A ukulele's 2 mm wooden top needs stiffening across its grain between the soundhole and the neck, because the strings push it lengthwise with up to 180 N. The part's datum is its own centre line on the top's flat underside, at the middle of the instrument. The soundhole's edge is 17 mm toward the tail and the neck block 22 mm toward the neck. Each end drops into a lining notch 5.1 mm wide and 2 mm deep. The linings are 3 mm thick and lie against the side walls, whose inner faces are arcs of R43 centred 37.9 mm out and 6.5 mm toward the tail. The back is over 50 mm away. One per instrument, 2,000 a year; added mass deadens the sound.

Height buys stiffness most cheaply in mass, so I use a spruce bar 5 mm wide and 10 mm high, with the grain along it. Its second moment is 5 x 10³ / 12 = 417 mm⁴, against 3.3 mm⁴ for the same width of 2 mm top.

The bar is 159 mm long. That clears the curved side walls by 0.4 mm at the nearest corner and still puts about 2 mm of each end in its notch. The ends are 2 mm high, to match the notch depth, and stay so for 6 mm. From there an R40 scallop rises to full height 30 mm from each end, which takes mass off near the rim.

The outline is sawn and routed from one side, and every curve is open to the cutter.

CAD program (OpenSCAD, mm):

```openscad
// Upper top brace. Its ends lie in the linings' notches, just clear of the sides.

$fn = 360;

OUTLINE = [[250, 12], [71, 102], [195, 15], [42, -67], [120, 14], [45, 50], [63, 54]];
SIDE_T = 2;
PLY_T = 1.5;
PLIES = 2;
BRACE_W = 5;
BRACE_H = 10;
BRACE_END = 2;
SCALLOP = 30;
TOP_BRACES = [238, 160];

// Half the width at y of the outline, so far inside it.
function rim_x(inset, y, i = 0, at = [0, 0], way = 0) =
    assert(i < len(OUTLINE), "y lies beyond the outline")
    let (
        turn = OUTLINE[i][1],
        // The radius is negative where the outline turns clockwise
        radius = sign(turn) * OUTLINE[i][0],
        r = radius - inset,
        centre = at + radius * [-sin(way), cos(way)],
        next_way = way + turn
    )
    centre[1] - r * cos(next_way) >= y
        ? centre[0] + sign(r) * sqrt(pow(r, 2) - pow(y - centre[1], 2))
        : rim_x(inset, y, i + 1, centre + radius * [sin(next_way), -cos(next_way)], next_way);

LINING_T = PLIES * PLY_T;

// A brace with scalloped ends, drawn in side view; its glued edge lies on the X axis.
module brace(length, height) {
    end = length / 2;
    run = SCALLOP - 2 * LINING_T;
    rise = height - BRACE_END;

    // The scallop's arc starts level with the flat end
    r = (pow(run, 2) + pow(rise, 2)) / (2 * rise);
    sweep = 2 * atan2(rise, run);
    steps = ceil($fn * sweep / 360);

    half = concat(
        [[end, 0], [end, BRACE_END]],
        [for (i = [0:steps])
            let (a = sweep * i / steps)
            [end - 2 * LINING_T - r * sin(a), BRACE_END + r * (1 - cos(a))]]
    );

    linear_extrude(height = BRACE_W, center = true)
        polygon(concat(
            half,
            [for (i = [len(half) - 1:-1:0]) [-half[i][0], half[i][1]]]
        ));
}

y = TOP_BRACES[0];

brace(floor(2 * min([for (s = [-1, 1]) rim_x(SIDE_T + 0.3, y + s * BRACE_W / 2)])), BRACE_H);
```
